A robot's forearm rolls about its own length. Its reducer and motor need a housing on the end of the elbow link. Datum: roll axis, x up, z = 0 at the reducer's seat, forearm on the plus side.
- Reducer: flange 84, body 64, twelve M3 on 74. The screws end in the motor's flange, 80 across, at z = −8.
- The motor reaches back to z = −79.5.
- Elbow link: flat end at z = −82, which closes the housing. M3 threads at (±49.5, ±28), (±49.5, ±35.5), (±43, ±39.5); 4 mm dowels at (±44, 29).
- A flat of at least 35 × 45 mm on top, for a camera to be added later.
- 60 N m of bending, 54 N m of peak roll torque.
- Rain and hosing.
- 60 a year.

The link's twelve screws sit in the corners, outside the motor, so the shape is a square-cornered block with a room cut between them. It is milled from 6061-T6, from both ends, and anodised.

The block measures 108 × 88 mm, with 3 mm walls round the motor and solid corners. The seat is 8 mm thick.

Screws right through 82 mm would be needlessly long. Deep counterbores put their heads at z = −43, so M3 × 45 reaches the link. Bending loads each by about 60 / (6 × 0.095) = 105 N.

Ahead of the heads the corners carry little. Four slanting facets cut them away, milled last on a tilted table, and the counterbores open in them. A raised pad of 40 × 52 mm on top takes the camera.

The model, in CadQuery:

```python
"""Roll housing."""

import math
import cadquery as cq

LEAD_IN = 0.5
CLEAR = {3: 3.4, 4: 4.5, 5: 5.5, 6: 6.6, 8: 9, 10: 11}
COUNTERBORE = {3: 6.5, 4: 8, 5: 9, 6: 11}
SHORT_DOWEL = 10
ARM_WALL = 3
J17_PCD, J17_BODY, J17_SEAT = 74, 64, 8
LINK_L = 113
ROLL_SEAT, ROLL_BLOCK, ROLL_CORNER, ROLL_HEADS, ROLL_DOWELS = 195, (108, 88), (38.5, 23.5), -43, (44, 29)  # corner: where the solid behind each facet begins
FACET_SCREWS = [(49.5, 28), (49.5, 35.5), (43, 39.5)]
FACET_TILT, FACET_DEPTH, CAMERA_PAD = (33, 50), 14, (40, 52, 3)  # the four corners' facets; the pad for an elbow camera: width, length, height


def sin(degrees):
    return math.sin(math.radians(degrees))


def cos(degrees):
    return math.cos(math.radians(degrees))


def corners(x, y):
    return [(a * x, b * y) for a, b in ((1, 1), (-1, 1), (-1, -1), (1, -1))]


ROLL_SCREWS = [p for spot in FACET_SCREWS for p in corners(*spot)]
ROLL_DOWELS_XY = [(s * ROLL_DOWELS[0], ROLL_DOWELS[1]) for s in (-1, 1)]


def facets():
    """For each front corner of the roll housing: the facet's plane."""
    found = []
    for sx, sy in corners(1, 1):
        a, b = FACET_TILT
        normal = cq.Vector(sx * cos(a) * sin(b), sy * sin(a), cos(a) * cos(b))
        corner = cq.Vector(sx * ROLL_BLOCK[0] / 2, sy * ROLL_BLOCK[1] / 2, 0)
        found.append(cq.Plane(origin=corner - normal * FACET_DEPTH, normal=normal))
    return found


rear, (x, y), (u, v) = LINK_L - ROLL_SEAT, [size / 2 - ARM_WALL for size in ROLL_BLOCK], ROLL_CORNER
half = CAMERA_PAD[0] / 2
flank = [(x, half + 10), (x + ARM_WALL, half + 10), (x + ARM_WALL, half + 4), (x + ARM_WALL + CAMERA_PAD[2], half)]  # the pad's flanks slope
base = cq.Workplane("XY", origin=(0, 0, rear))

block = base.rect(*ROLL_BLOCK).extrude(-rear).edges("|Z").fillet(9)

pad = (
    base.polyline([(a, -b) for a, b in flank] + flank[::-1])
    .close()
    .extrude(CAMERA_PAD[1])
    .edges("|Z and >X")
    .fillet(1)
    .edges("|Z")
    .edges(cq.selectors.BoxSelector((x + ARM_WALL - 1, -half - 5, rear), (x + ARM_WALL + 1, half + 5, 0)))
    .fillet(8.2)
)

# a cross-shaped cavity leaves the four corners solid
depth = -J17_SEAT - rear
cavity = (
    base.rect(2 * x, 2 * v)
    .extrude(depth)
    .edges("|Z")
    .fillet(8.2)
    .union(base.rect(2 * u, 2 * y).extrude(depth).edges("|Z").fillet(8.2))
    .edges("|Z")
    .edges(cq.selectors.BoxSelector((-u - 1, -v - 1, rear), (u + 1, v + 1, 0)))
    .fillet(3)
)

housing = (
    block.union(pad)
    .cut(cavity)
    .faces(">Z")
    .workplane(origin=(0, 0, 0))
    .hole(J17_BODY, J17_SEAT)
    .faces(">Z")
    .edges(cq.selectors.RadiusNthSelector(-1))
    .chamfer(LEAD_IN)
    .faces(">Z")
    .workplane(origin=(0, 0, 0))
    .polarArray(J17_PCD / 2, 0, 360, 12)
    .hole(CLEAR[3], J17_SEAT)
    .faces(">Z")
    .workplane(origin=(0, 0, 0))
    .pushPoints(ROLL_SCREWS)
    .cboreHole(CLEAR[3], COUNTERBORE[3], -ROLL_HEADS)
)

# reamed holes: the dowels slip into this piece
housing = housing.cut(base.pushPoints(ROLL_DOWELS_XY).circle((4 + 0.02) / 2).extrude(SHORT_DOWEL / 2 + 1))

for plane in facets():
    housing = housing.cut(cq.Workplane(plane).circle(80 / 2).extrude(2 * FACET_DEPTH))

result = housing
```
